Four of these hold a rack cover on ball studs, so 80,000 are needed a year. The cover is pushed on and pulled off by hand, 200 times in its life. Per clip, allow 20 N at most to push on and 4 to 10 N to pull off; it must also draw the cover home against 0.5 N of foam.

Take the stud's axis as x = y = 0 and the plastic seat that the clip lies under as z = 0, in mm. The ball is 4.8 across on a 3 mm neck, with its middle at z −6.3 when home; the ear it stands on is at z −13. The stud may be 0.6 off. A 2.9 screw at y −6 clamps the clip to the seat. Locating pegs, 1.8 in diameter, stand at (0, −10.3) and (±2.9, −3.2). One clip also earths the cover through its stud. Indoor air, no lubrication.

Stainless spring steel 301 stays bright enough to conduct, needs no plating and springs back from high stress. The clip is stamped from 0.3 mm strip, with two leaves 4 mm wide that run along the grain.

Each leaf has three straight parts. A 5.1 mm leg gives length to flex. A 45° shoulder then closes to a waist of 2.3 mm, and a mouth flares out at 20° to a width equal to the ball's. The ball spreads each leaf by 1.2 mm on its way through. At home the shoulders still rest on its underside, about 0.4 mm open, so they keep pulling the cover in without locking it. Estimates to be tested are 11 N on, 6 N off and about 830 MPa in the leaf. That is with the stud centred: 0.6 mm off towards one leaf, it spreads that leaf by 1.8 mm, and the stress rises to about 830 × 1.8 / 1.2 = 1,245 MPa. Full-hard 301 yields at about 965 MPa and would stay bent, so the strip must be ordered harder, at 1,700 to 1,900 MPa tensile strength.

The tab has a 3.4 mm hole for the screw and a 2.1 mm hole for the far peg. Its neck, 3.8 mm wide, fits between the other two pegs with 0.1 mm a side, which centres the leaves.

CAD program (CadQuery, mm):

```python
"""Spring clip."""

from math import cos, floor, radians, sin, tan
import cadquery as cq

PLAY = 0.15  # a side, between the far peg and its hole
PEG_D = 1.8
PEG_BACK = 4.3
CLEAR_D = 3.4
CLIP_T, CLIP_W, CLIP_R, CLIP_BASE = 0.3, 4, 1.2, 9.4
CLIP_LEAF = [(7, 5.1), (45, 4.2), (-20, 4.2)]  # lean and length of the leg, of the shoulder that draws the ball home, and of the mouth
CLIP_TAB_W, CLIP_REACH, CLIP_RELIEF, CLIP_CORNER_R = 6.5, 6, 1.8, 1.2


def slope(degrees):
    return tan(radians(degrees))


def round_edges(body, centres, radius):
    """Fillet the straight edges that have their middles at the given points."""
    points = [cq.Vector(*p) for p in centres]
    return body.edges().filter(lambda e: any((e.Center() - p).Length < 1e-3 for p in points)).fillet(radius)


def clip_line(offset):
    """Corners of one leaf, offset outwards from its middle line: root, knee, waist and tip."""
    x, z = CLIP_BASE / 2, -CLIP_T / 2
    corners = []
    before = -90  # the flat between the roots
    for lean, length in CLIP_LEAF + [(CLIP_LEAF[-1][0], 0)]:
        mitre = offset / cos(radians((lean - before) / 2))
        middle = radians((lean + before) / 2)
        corners.append((x + mitre * cos(middle), z - mitre * sin(middle)))
        x -= length * sin(radians(lean))
        z -= length * cos(radians(lean))
        before = lean
    return corners


def clip_tab():
    """Corners and radii of the tab that is screwed down, from the flat between the roots of the leaves."""
    flat = CLIP_BASE / 2 - (CLIP_R + CLIP_T / 2) * slope((90 + CLIP_LEAF[0][0]) / 2)
    neck, near, far = floor(10 * (flat - CLIP_CORNER_R)) / 10, -CLIP_W / 2 - CLIP_RELIEF, -CLIP_REACH - PEG_BACK - PEG_D - PLAY
    side = [(flat, -CLIP_W / 2, 0), (neck, -CLIP_W / 2, CLIP_CORNER_R), (neck, near, 1), (CLIP_TAB_W / 2, near - 1, 1), (CLIP_TAB_W / 2, far, 2)]
    return side + [(-x, y, r) for x, y, r in reversed(side)]


# The bent strip: hollow corners first, then the ones around them
outer, inner = clip_line(CLIP_T / 2), clip_line(-CLIP_T / 2)
half = outer + inner[::-1]
clip = (
    cq.Workplane("XZ", origin=(0, CLIP_W / 2, 0))
    .polyline(half + [(-x, z) for x, z in reversed(half)])
    .close()
    .extrude(CLIP_W)
)
hollow = [inner[0], inner[1], outer[2]]
round_out = [outer[0], outer[1], inner[2]]
clip = round_edges(clip, [(s * x, 0, z) for x, z in hollow for s in (1, -1)], CLIP_R)
clip = round_edges(clip, [(s * x, 0, z) for x, z in round_out for s in (1, -1)], CLIP_R + CLIP_T)

# The tab with its screw hole and peg hole
corners = clip_tab()
tab = (
    cq.Workplane("XY")
    .polyline([(corners[0][0], 0), *[p[:2] for p in corners], (corners[-1][0], 0)])
    .close()
    .extrude(-CLIP_T)
)
for x, y, radius in corners:
    if radius:
        tab = round_edges(tab, [(x, y, -CLIP_T / 2)], radius)
tab = tab.faces(">Z").workplane(origin=(0, -CLIP_REACH, 0)).hole(CLEAR_D)
tab = tab.faces(">Z").workplane(origin=(0, -CLIP_REACH - PEG_BACK, 0)).hole(PEG_D + 2 * PLAY)

result = clip.union(tab)
```
